This is the work surface of a door sanding bench, on a welded frame of 50 mm steel tube. Positions are from its front left corner, x to the right and y to the rear.

- It covers 1630 x 920 mm. Behind y = 920 a steel plate continues the surface, 18 mm above the frame, and the two must be flush.
- Rails run front to rear, centred on x = 25, 505, 1095 and 1605.
- M6 threads in the frame: (25 and 1605, 270 and 780), (330 and 1300, 39).
- Two vacuum stations are centred on (319, 440) and (967, 440). Each is held by four 4 mm wood screws at ±305, ±262 from its centre, and has a 32 mm spigot pointing down through its centre.
- Two 10 mm hoses pass down at (871, 778) and (1063, 778).
- A person may lean on it with 500 N.
- Wood dust, dry; 300 a year.

The flush joint with the steel plate sets the thickness at 18 mm, which is a stock board size. MDF stays flat, routes cleanly and holds wood screws, and paint closes it against damp.

The widest clear gap between rails is 540 mm. With 500 N in its middle, carried by a strip 500 mm wide, the board sags 500 x 540³ / (48 x 3000 x 243,000), or about 2 mm. No ribs are needed.

All the work is done from above on the router. Six M6 holes are countersunk, so that nothing stands proud under a station or a sleeve. Eight 2.8 mm pilots place the stations without measuring and keep the screws from splitting the board. Four 36 mm holes let the two spigots and the two thin hoses through; one size serves all four, and leaves 2 mm round each spigot.

The part in CadQuery (millimetres):

```python
"""Bench top. Its underside lies on z = 0, and its front left corner at x = -655, y = -1030: add 655 to x and 1030 to y for positions from that corner."""

import cadquery as cq

CLEARANCE = {2.5: 2.9, 3: 3.4, 4: 4.5, 5: 5.5, 6: 6.6, 8: 9, 10: 11}
SUNK_HEAD = 2.24  # ISO 10642: head over thread
LEFT, RIGHT, FRONT, TOP_REAR, REAR = -655, 975, -1030, -110, 140
TOP_THICK = 18
RAIL = 50
FRAME_FRONT = FRONT + 14
LEG_X, LEG_Y = (LEFT + RAIL / 2, RIGHT - RAIL / 2), (FRAME_FRONT + RAIL / 2, REAR - RAIL / 2)
TOP_SCREW_Y = (-760, -250)
UPRIGHT_X = 160
FRONT_SCREW_X = [UPRIGHT_X + side * 485 for side in (-1, 1)]  # along the top's front edge
STATION, STATION_X, STATION_Y = (646, 560), (-336, 312), -590
STATION_SCREW_INSET = 18
SUCTION_WAY = 36
VACUUM_PORT_X = (-96, 96)
VACUUM_WAY_Y = -252
STATION_SCREWS = [(x * (STATION[0] / 2 - STATION_SCREW_INSET), y * (STATION[1] / 2 - STATION_SCREW_INSET)) for x in (-1, 1) for y in (-1, 1)]
TOP_WAYS = [(x, STATION_Y) for x in STATION_X] + [(STATION_X[1] + x, VACUUM_WAY_Y) for x in VACUUM_PORT_X]
TOP_PILOTS = [(middle + x, STATION_Y + y) for middle in STATION_X for x, y in STATION_SCREWS]
TOP_SCREWS = [(x, y) for x in LEG_X for y in TOP_SCREW_Y] + [(x, LEG_Y[0]) for x in FRONT_SCREW_X]

top = (
    cq.Workplane("XY", origin=(LEFT, FRONT, 0))
    .box(RIGHT - LEFT, TOP_REAR - FRONT, TOP_THICK, centered=False)
    .faces(">Z")
    .workplane(origin=(0, 0, TOP_THICK))
    .pushPoints(TOP_SCREWS)
    .cskHole(CLEARANCE[6], SUNK_HEAD * 6, 90)
    .pushPoints(TOP_PILOTS)
    .hole(2.8)
    .pushPoints(TOP_WAYS)
    .hole(SUCTION_WAY)
)

result = top
```
